One moving piece must lock an indexing table, shift its clutch and switch air to two drive pistons. Heights are from the housing's underside, in the locked position; it drops 3 mm to unlock.

- Cylinder: 16 mm bore, roof at z 16.4; above it a 7.1 mm hole to z 19.6 with a 7 × 1.5 O-ring.
- Wall ports: unlocking air z 15.7; drive z 12.1; exhaust z 10.6; return z 9.1. Locking air enters below.
- Exhaust must always join the idle drive port. Each drive port changes over about 2.4 mm into the stroke.
- Below: a 9.5 mm spring standing at z 4.8, and a 6 mm stop boss with its top at z 11.7.
- Fork: 6.01 mm bore, 4.2 mm high, underside at z 22.8, held by a DIN 6799-5 clip.
- Guide: 6 mm between flanks, z 30 to 36.2.
- Table seats: 6 mm, from z 36.5 up, mouth chamfered 0.2 mm. It must catch a seat 1.2° out at 30 mm radius.
- Load: 1,667 N sideways, also without air. 400 a year.

Sideways load must not push the bolt out when air is gone, so the part that holds is parallel. Only the last 1.1 mm is a cone, down to 4.7 mm. With the seat's chamfer it gathers 0.85 mm, or 1.6°.

The shank is 5.992 ± 0.002 mm and bears over 1.1 mm of the seat: 1,667 / (5.992 × 1.1) = 253 MPa. That calls for hardened 420 stainless, turned and then ground.

Two O-rings at z 9.7 and 14.5 make the head a valve. Up or down, the exhaust port lies between them, together with whichever drive port is idle. Each seal crosses its drive port 2.4 mm into the stroke. A waist between the seals lets the exhaust air pass round.

A 10 mm pocket takes the spring, and its roof lands on the stop boss after 3 mm. Upward, a 12 mm boss meets the cylinder's roof. The 7 mm neck ends in a shoulder for the fork, with the clip's groove above it.

The model, in OpenSCAD:

```openscad
// Lock piston.

$fn = 96;

BODY = 80;
GROOVE_W = 1.8;
GROOVE_H = 1.33;
LOCK_D = 6;
BOLT_PLAY = 0.008;
LOCK_TIP = 38.9;
NOSE_L = 1.1;
NOSE_D = 4.7;
LOCK_BORE = 16;
LOCK_BORE_H = 16.4;
NECK_D = 7;
NECK_CHAMFER = 0.2;
PISTON_D = 15.4;
PISTON_Z = 8.1;
PISTON_TOP = 16.1;
PISTON_BOSS = 12;  // the boss stops it against the cylinder's roof
PISTON_SEALS = [9.7, 14.5];
WAIST = 14;
WAIST_W = 1.6;
WAIST_Z = (PISTON_SEALS[0] + PISTON_SEALS[1]) / 2;
SPRING_ROOM = 10;
SPRING_TOP = 14.7;
CLUTCH_Z = 21.3;
CLUTCH_LIP = 1.45;
CLUTCH_GROOVE = 2.1;
FORK_T = 2;
FORK_H = 4.2;
FORK_Z = CLUTCH_Z + CLUTCH_LIP + (CLUTCH_GROOVE - FORK_T) / 2;
FORK_CLIP = [5, 11, 0.7];  // DIN 6799 5: groove, outside, thickness
E_PLAY = 0.05;

// Revolves an outline of [diameter, z] corners about z.
module turned(corners) {
    rotate_extrude()
        polygon([for (c = corners) [c[0] / 2, c[1]]]);
}

// An outside groove from z upward.
module groove(root, z, width) {
    turned([[root, z], [BODY, z], [BODY, z + width], [root, z + width]]);
}

module piston() {
    bolt = LOCK_D - BOLT_PLAY;
    difference() {
        turned([
            [0, SPRING_TOP], [SPRING_ROOM, SPRING_TOP], [SPRING_ROOM, PISTON_Z],
            [PISTON_D, PISTON_Z], [PISTON_D, PISTON_TOP],
            [PISTON_BOSS, PISTON_TOP], [PISTON_BOSS, LOCK_BORE_H],
            [NECK_D, LOCK_BORE_H], [NECK_D, FORK_Z - NECK_CHAMFER],
            [NECK_D - 2 * NECK_CHAMFER, FORK_Z], [bolt, FORK_Z],
            [bolt, LOCK_TIP - NOSE_L], [NOSE_D, LOCK_TIP], [0, LOCK_TIP]
        ]);
        for (z = PISTON_SEALS)
            groove(LOCK_BORE - 2 * GROOVE_H, z - GROOVE_W / 2, GROOVE_W);
        groove(WAIST, WAIST_Z - WAIST_W / 2, WAIST_W);
        groove(FORK_CLIP[0], FORK_Z + FORK_H, FORK_CLIP[2] + E_PLAY);
    }
}

piston();
```
